Background: a lifting aid worn on the back leads its load down one upright member behind the spine. The back plate slides on it, and it twists in a socket at its foot. Heights are from the foot.

- Bearings: two bushes in the socket and two in the back plate's guides, all 22.3 mm in bore.
- The guides are 15 mm long, with their middles at 115.5 and 263.5 mm. They rise by 80 mm as the back bends, and start up to 25 mm higher for tall wearers.
- A 22 mm clamp grips it at 247 mm, give or take 25.
- A 6 mm stop pin crosses it from side to side at 39 mm.
- Worst bending, fore and aft: 110 N m at the lower guide.
- The bearings run dry, in dust and sweat, and the part is carried all day.
- Quantity: 200 a year.

Bushes and clamp call for a round 22 mm member, and low mass calls for a tube. I use 6061-T6 tube with a 2 mm wall. Its section modulus is 577 mm³, so 110 N m gives 191 MPa against a yield of 240 MPa. A 1.5 mm wall has 464 mm³ and would see 237 MPa, which leaves nothing in hand.

The length is 380 mm. The upper guide's top edge can reach 263.5 + 7.5 + 80 + 25 = 376 mm, so it never runs off the end.

The only hole is the one for the stop pin. It runs from side to side and so lies in the neutral plane of fore-and-aft bending, where it costs almost no strength.

The tube is sawn, drilled and hard anodised. The hard coat is there because four dry polymer bushes turn and slide on it.

CAD program (FreeCAD, mm):

```python
"""Spine post. Its only hole lies in the neutral plane."""

import FreeCAD as App
import Part
from FreeCAD import Vector

POST_LENGTH = 380
STOP_PIN = 6
STOP_PIN_AT = 39
TUBE = 22
POST_WALL = 2


def bush(bore, *steps):
    """A stack of rings (diameter, from z, to z) round one bore."""
    rings = []
    for diameter, low, high in steps:
        outer = Part.makeCylinder(diameter / 2, high - low, Vector(0, 0, low))
        inner = Part.makeCylinder(bore / 2, high - low, Vector(0, 0, low))
        rings.append(outer.cut(inner))
    stack = rings[0]
    for ring in rings[1:]:
        stack = stack.fuse(ring)
    return stack.removeSplitter()


post = bush(TUBE - 2 * POST_WALL, (TUBE, 0, POST_LENGTH))
post = post.cut(
    Part.makeCylinder(STOP_PIN / 2, 2 * TUBE, Vector(-TUBE, 0, STOP_PIN_AT), Vector(1, 0, 0))
)

result = post
Part.show(result)
```
